- Closes one end of a dry electronics housing at 50 bar, and passes all its cables.
- The tube is 230 mm outside, with a 214 mm seal bore 24 mm deep and six M4 threads on a 222 mm circle.
- Connectors: one power trunk socket with an M16 × 1.5 stud and a 26 mm locking sleeve; fifteen sockets with M10 × 1 studs, 9 mm long, and 18 mm sleeves. Each seals on a flat face, and sleeves are turned by hand.
- One more M10 × 1 opening is for a vacuum test.
- Inside, the equipment tray is held by two M6 screws, 30 mm below the centre and 72 mm to each side.
- A 36 mm zinc disc with an M5 screw must touch bare metal outside.
- Four vehicles a year, one cap in each.

Seventeen openings in one pressure face decide the thickness. The cap is turned from 6061-T6 and drilled on the mill, then anodised black with the seats of the zinc and of all screws left bare, so that the zinc protects the tube too.

It is 30 mm thick throughout. As a plain disc supported at 111 mm radius it would see 1.25 × 5 × 111² / 30² = 86 MPa. Between the trunk's hole and its neighbour only 17 of 30 mm remain, which raises that to about 150 MPa, still below yield.

The sockets stand in four rows, at least 30 mm apart. That leaves 12 mm between ordinary sleeves and 8 mm beside the trunk.

A 10 mm flange seats on the tube. The 213.9 mm spigot has two grooves, 2.7 mm deep, which squeeze 3.5 mm O-rings by 21%. The tray's M6 threads are blind, so they add no leak path.

The part in CadQuery (millimetres):

```python
"""Electronics cap. x points up; z = 0 is the wet face, and z runs into the housing."""

import math
import cadquery as cq

CAN_R = 115
CAN_BORE = 107
CAP_FLANGE = 10
CAP_FLOOR = 30
CAP_SCREW_R = 111
CAP_GROOVES = (13, 21)
RACK_RODS = [(x, y) for x in (-30, 30) for y in (-72, 72)]
TRUNK_PORT, TEST_PORT = (0, 0), (72, 60)  # of the electronics cap
ELECTRONICS_PORTS = [(x, y) for x, row in ((-70, (-30, 0, 30)), (0, (-60, -30, 0, 30, 60)), (32, (-45, -15, 15, 45)), (64, (-30, 0, 30))) for y in row] + [(0, 90)]
CAP_ANODE = (45, -75)
PITCH = {3: 0.5, 4: 0.7, 5: 0.8, 6: 1, 8: 1.25, 10: 1.5, 12: 1.75}
CLEAR = {3: 3.4, 4: 4.5, 5: 5.5, 6: 6.6, 8: 9}


def polar(r, angle):
    return r * math.cos(math.radians(angle)), r * math.sin(math.radians(angle))


def ring_of(r, count, start=0):
    return [polar(r, start + k * 360 / count) for k in range(count)]


def seal_groove(r, z, cord):
    """Corners of an O-ring groove in a spigot of radius r, from z upward."""
    depth, width = {2: (1.5, 2.7), 3.5: (2.7, 4.7)}[cord]
    return [(r, z), (r - depth, z), (r - depth, z + width), (r, z + width)]


def drilled(places, d, depth):
    """Cutters for holes that run up from z = 0."""
    return cq.Workplane("XY").pushPoints(places).circle(d / 2).extrude(depth)


def tapped(places, d, depth, pitch=None, pilot=None):
    """Cutters for threads up from z = 0, and their tapping drills beyond."""
    pitch = pitch or PITCH[d]
    drill = round((d - pitch) * 20) / 20
    return drilled(places, d, depth).union(drilled(places, drill, pilot or depth + 3 * pitch))


def housing_cap_section(floor):
    spigot = CAN_BORE - 0.05
    grooves = [corner for z in CAP_GROOVES for corner in seal_groove(spigot, z, 3.5)]
    return [
        (0, 0),
        (CAN_R - 0.4, 0),
        (CAN_R, 0.4),
        (CAN_R, CAP_FLANGE),
        (spigot, CAP_FLANGE),
        *grooves,
        (spigot, floor - 1),
        (spigot - 1, floor),
        (0, floor),
    ]


floor = CAP_FLOOR
trunk = TRUNK_PORT
ports = [p for p in [*ELECTRONICS_PORTS, TEST_PORT] if p != trunk]
rods = RACK_RODS[:2]
anodes = [CAP_ANODE]

cap = (
    cq.Workplane("XZ")
    .polyline(housing_cap_section(floor))
    .close()
    .revolve(360, (0, 0, 0), (0, 1, 0))
    .cut(drilled(ring_of(CAP_SCREW_R, 6, 30), CLEAR[4], CAP_FLANGE))
    .cut(tapped([trunk], 16, 14, 1.5, floor))
    .cut(tapped(ports, 10, 11, 1, floor))
    # the rack rods screw in from the dry face
    .cut(tapped(rods, 6, 12).mirror("XY").translate((0, 0, floor)))
    .cut(tapped(anodes, 5, 8))
)

result = cap
```
